This part joins a rung to a stile tube of a telescopic ladder and houses the latch. Datum: stile axis, collar underside.

- Stile tube: 68 mm, top end at 26 mm, with a 7 mm hole at 9.5 mm opposite the rung.
- A 63.8 mm tube slides inside; the 65.2 mm ring on it must stop at 26 mm.
- Rung: starts 42.5 mm out, 37 x 23 mm inside, floor at 2.5 mm. It has rivet holes 45 mm in (front, height 14) and 38 mm in (rear, height 9). Through a 4.1 mm sight hole 4.5 mm in (front, height 14), the latch's frame must show while the pin is drawn back.
- Latch: 8 mm pin at height 14, stroke 7 mm. Its frame is 28.4 mm wide, at heights 3 to 21. A 6 x 3.6 mm blade crosses it 17 mm inside the rung.
- The next bracket lands at 28.5 mm. Two latch cheeks in it, 11.2 to 14.2 mm off centre, must be pushed from 34.6 to 40 mm out.
- Load: 1,420 N, up to 44 mm behind the rung's centreline.
- 100,000 a year, both stiles.

A collar, a neck and a hollow spigot in one PA6-GF30 moulding hold the tube, the rung and the latch without machining. It is symmetric, with rivet holes and slots through both sides, so one tool serves both stiles.

The load passes from the spigot to a 2.5 mm lip resting on the tube's end. The lip's 64.4 mm hole lets the inner tube through and stops its ring. A snap tab with a 6 mm barb catches the tube's hole.

Weight behind the rung twists the neck, so its side walls are 4 mm; I estimate 60 to 75 MPa there against 110. The pin runs in 8.5 mm bores. A slot 13 mm long gives the 6 mm blade its 7 mm stroke and stops it at both ends.

Two wedges on top, 14 mm high with 30° flanks, push back the latch above. The tab window's sharp corners are the weak spot under a hard pull along the rung.

CAD program (FreeCAD, mm):

```python
"""Bracket 2. The bracket of a latch rung. It is symmetric, so one mould serves both stiles."""

from math import hypot, radians, sqrt, tan

import FreeCAD as App
import Part
from FreeCAD import Vector

TOP = 10  # number of the top rung
STACK = 28.5  # height of a bracket
DRAFT = 0.6
FIT, PLAY = 0.1, 0.3  # a side, in seats and in sliding fits
BASE_D = 68
TUBE_STEP = 2.1  # in radius
BARB, BARB_RAMP, BARB_PLAY = 0.7, 15, 0.5
RUNG_H = 26
RUNG_Z = 14
RUNG_WALL = 1.5
RIVET_X = 45  # from the rung's end
REAR_X, REAR_DROP = 38, 5  # the rivet in the back wall, low enough for the riveting tool to pass under the tread that juts out behind the rung
RIVET_HOLE = 4.1
COLLAR_WALL, NECK_L, NECK_W, NECK_BLEND, EDGE_R = 4, 4.5, 41, 12, 1
TUBE_TOP = 26  # underside of the lip
SPIGOT_L, SPIGOT_W, SPIGOT_H = 53, 36.8, 22.7
SPIGOT_Z = RUNG_Z + RUNG_H / 2 - RUNG_WALL - SPIGOT_H
ROOM_L, ROOM_W, ROOM_H, ROOM_R, NECK_WALL, COLLAR_RELIEF = 50, 29.4, 23, 1.2, 2.5, 1.3
NECK_SIDE = 4  # the neck's side walls carry the rung's twist
SIGHT_X, SIGHT_D, GUIDE_H = 4.5, 5, 4.4
TAB_W, TAB_T, TAB_TIP, TAB_ROOT, TAB_BARB, TAB_HOLE, SLIT = 10, 2, 5.5, 24, 9.5, 7, 1.5
WEDGE_Y, WEDGE_L, WEDGE_T, WEDGE_H, WEDGE_ANGLE = 11.5, 6, 5, 14, 30
WEDGE_GAP = 0.4  # to the end of the rung above
CAP_H = 31
STROKE = 7
PIN_HOLE = 8.5
BLADE_X = 17
BLADE_W = 6
LUG_BELOW = 11
LUG_RAMP = 1.2
SLOPE = tan(radians(DRAFT))


def tube_r(n):
    return BASE_D / 2 - TUBE_STEP * max(n - 2, 0)


def collar_r(n):
    return tube_r(min(n, TOP - 1)) + COLLAR_WALL


def collar_h(n):
    return STACK if n < TOP else CAP_H


def shoulder(n):
    """From the stile's axis to the end of rung n."""
    return collar_r(n) + NECK_L  # the upper rungs lengthen by the same step as the lower ones


def drafted(outline, n, height):
    """A prism that narrows away from its plan."""
    return Part.makeLoft([outline(n, 0), outline(n, height)], True, True)


def drafted_box(length, width, height):
    """A box that narrows upward, centred on the origin at its foot."""
    a, b, inset = length / 2, width / 2, height * SLOPE
    wedge = Part.makeWedge(-a, 0, -b, -b + inset, -a + inset, a, height, b, b - inset, a - inset)
    return wedge.rotated(Vector(0, 0, 0), Vector(1, 0, 0), 90)


def cross_hole(x, z, d):
    """A cylinder along y, through both sides of the spigot."""
    return Part.makeCylinder(d / 2, 2 * SPIGOT_W, Vector(x, -SPIGOT_W, z), Vector(0, 1, 0))


def short_arc(center, start, end):
    """The arc of less than half a turn about a centre."""
    a, b = start - center, end - center
    return Part.Arc(start, center + (a + b).normalize() * a.Length, end)


def collar_plan(n, z):
    """Outline of collar and neck at height z."""
    inset = z * SLOPE
    r, x, side = collar_r(n) - inset, shoulder(n) - inset, NECK_W / 2 - inset
    # centre of the blend between collar and neck
    blend_y = NECK_W / 2 + NECK_BLEND
    blend_x = sqrt((collar_r(n) + NECK_BLEND) ** 2 - blend_y**2)
    k = r / hypot(blend_x, blend_y)
    p = [
        Vector(x, side, z),
        Vector(blend_x, side, z),
        Vector(k * blend_x, k * blend_y, z),
        Vector(k * blend_x, -k * blend_y, z),
        Vector(blend_x, -side, z),
        Vector(x, -side, z),
    ]
    curves = [
        Part.LineSegment(p[0], p[1]),
        short_arc(Vector(blend_x, blend_y, z), p[1], p[2]),
        Part.Arc(p[2], Vector(-r, 0, z), p[3]),
        short_arc(Vector(blend_x, -blend_y, z), p[3], p[4]),
        Part.LineSegment(p[4], p[5]),
        Part.LineSegment(p[5], p[0]),
    ]
    return Part.Wire([c.toShape() for c in curves])


def neck_room_plan(n, z):
    """Outline of the hollow in the neck at height z."""
    inset = z * SLOPE
    wall_r = collar_r(n) - (COLLAR_RELIEF if 1 < n < TOP else 0)
    end, side = shoulder(n) - NECK_WALL, NECK_W / 2 - NECK_SIDE
    # centres of the corner radii
    corner_y = side - ROOM_R
    front_x = end - ROOM_R
    back_x = sqrt((wall_r + ROOM_R) ** 2 - corner_y**2)
    r, end, side = wall_r + inset, end - inset, side - inset
    k = r / hypot(back_x, corner_y)
    p = [
        Vector(front_x, side, z),
        Vector(back_x, side, z),
        Vector(k * back_x, k * corner_y, z),
        Vector(k * back_x, -k * corner_y, z),
        Vector(back_x, -side, z),
        Vector(front_x, -side, z),
        Vector(end, -corner_y, z),
        Vector(end, corner_y, z),
    ]
    curves = [
        Part.LineSegment(p[0], p[1]),
        short_arc(Vector(back_x, corner_y, z), p[1], p[2]),
        Part.Arc(p[2], Vector(r, 0, z), p[3]),
        short_arc(Vector(back_x, -corner_y, z), p[3], p[4]),
        Part.LineSegment(p[4], p[5]),
        short_arc(Vector(front_x, -corner_y, z), p[5], p[6]),
        Part.LineSegment(p[6], p[7]),
        short_arc(Vector(front_x, corner_y, z), p[7], p[0]),
    ]
    return Part.Wire([c.toShape() for c in curves])


def barb(hole):
    """A round catch for a hole in a tube wall: it points along +x, with its lead-in below."""
    profile = Part.makePolygon([
        Vector(BARB, -hole, 0),
        Vector(BARB, -hole, -hole),
        Vector(BARB - hole * tan(radians(BARB_RAMP)), -hole, -hole),
        Vector(BARB, -hole, 0),
    ])
    lead_in = Part.Face(profile).extrude(Vector(0, 2 * hole, 0))
    catch = Part.makeCylinder(hole / 2 - BARB_PLAY, 2 * BARB, Vector(-BARB, 0, 0), Vector(1, 0, 0))
    return catch.cut(lead_in)


def tube_seat(n):
    return Part.makeCone(tube_r(n) + FIT + TUBE_TOP * SLOPE, tube_r(n) + FIT, TUBE_TOP)


def latch_room(n):
    """The hollow in neck and spigot, open below."""
    length = 1 + NECK_WALL + ROOM_L
    in_spigot = drafted_box(length, ROOM_W, ROOM_H).translated(
        Vector(shoulder(n) - NECK_WALL - 1 + length / 2, 0, 0)
    )
    return in_spigot.fuse(drafted(neck_room_plan, n, collar_h(n) - NECK_WALL))


def bracket_blank(n):
    """Collar, neck and spigot; origin on the stile's axis at the underside, +x toward the rung."""
    x = shoulder(n)
    collar = drafted(collar_plan, n, collar_h(n))
    rims = [e for e in collar.Edges if e.BoundBox.ZLength < 0.1 and e.CenterOfMass.x < x - 1]
    collar = collar.makeFillet(EDGE_R, rims)
    spigot = drafted_box(x + SPIGOT_L, SPIGOT_W, SPIGOT_H).translated(
        Vector((x + SPIGOT_L) / 2, 0, SPIGOT_Z)
    )
    blank = collar.fuse(spigot).cut(latch_room(n))
    blank = blank.cut(cross_hole(x + RIVET_X, RUNG_Z, RIVET_HOLE))
    return blank.cut(cross_hole(x + REAR_X, RUNG_Z - REAR_DROP, RIVET_HOLE))


def tabbed_bracket(n):
    """The blank, bored for its tube, with a snap tab opposite the spigot."""
    r = tube_r(n)
    tab_x = -r - TAB_T
    recess_w = TAB_W + 2 * SLIT
    recess_h = TAB_ROOT - TAB_TIP + SLIT
    recess = Part.makeBox(
        COLLAR_WALL, recess_w, recess_h, Vector(tab_x - COLLAR_WALL, -recess_w / 2, TAB_TIP - SLIT)
    )
    slit = Part.makeBox(COLLAR_WALL, recess_w, recess_h, Vector(tab_x, -recess_w / 2, TAB_TIP - SLIT))
    tab = Part.makeBox(COLLAR_WALL, TAB_W, STACK, Vector(tab_x, -TAB_W / 2, TAB_TIP))
    return (
        bracket_blank(n)
        .cut(tube_seat(n))
        .cut(recess)
        .cut(slit.cut(tab))
        .fuse(barb(TAB_HOLE).translated(Vector(-r, 0, TAB_BARB)))
    )


def wedges():
    """They stand on a bracket and withdraw the latch of the rung above; origin at the foot of their flanks."""
    knee = RUNG_Z - LUG_BELOW + LUG_RAMP / tan(radians(WEDGE_ANGLE))
    y = WEDGE_Y + WEDGE_T
    profile = Part.makePolygon([
        Vector(0, -y, knee),
        Vector(0, -y, knee + WEDGE_H),
        Vector(-WEDGE_H * tan(radians(WEDGE_ANGLE)), -y, knee + WEDGE_H),
        Vector(0, -y, knee),
    ])
    above_ramp = Part.Face(profile).extrude(Vector(0, 2 * y, 0))
    wedge = drafted_box(WEDGE_L, WEDGE_T, WEDGE_H)
    return [
        wedge.translated(Vector(-WEDGE_L / 2, side * WEDGE_Y, 0)).cut(above_ramp)
        for side in (1, -1)
    ]


n = 2

r, x = tube_r(n), shoulder(n)
# the lip guides the next tube and stops its ring
lip_bore = Part.makeCylinder(tube_r(n + 1) + PLAY, 4 * STACK, Vector(0, 0, -2 * STACK))
# notch in the lip for the steel above the barb
notch = Part.makeBox(r, TAB_HOLE, STACK, Vector(-r - FIT, -TAB_HOLE / 2, TUBE_TOP))
pin_bore = Part.makeCylinder(PIN_HOLE / 2, x + SPIGOT_L, Vector(0, 0, RUNG_Z), Vector(1, 0, 0))
# a window on the latch's frame, and the slot whose ends stop the blade
window = cross_hole(x + SIGHT_X, RUNG_Z, SIGHT_D)
slot = Part.makeBox(
    BLADE_W + STROKE,
    2 * SPIGOT_W,
    GUIDE_H,
    Vector(x + BLADE_X - BLADE_W / 2, -SPIGOT_W, RUNG_Z - GUIDE_H / 2),
)
bracket = tabbed_bracket(n).cut(lip_bore).cut(notch).cut(pin_bore).cut(window).cut(slot)
if n < TOP - 1:
    for wedge in wedges():
        bracket = bracket.fuse(wedge.translated(Vector(shoulder(n + 1) - WEDGE_GAP, 0, STACK)))

result = bracket.removeSplitter()
Part.show(result)
```
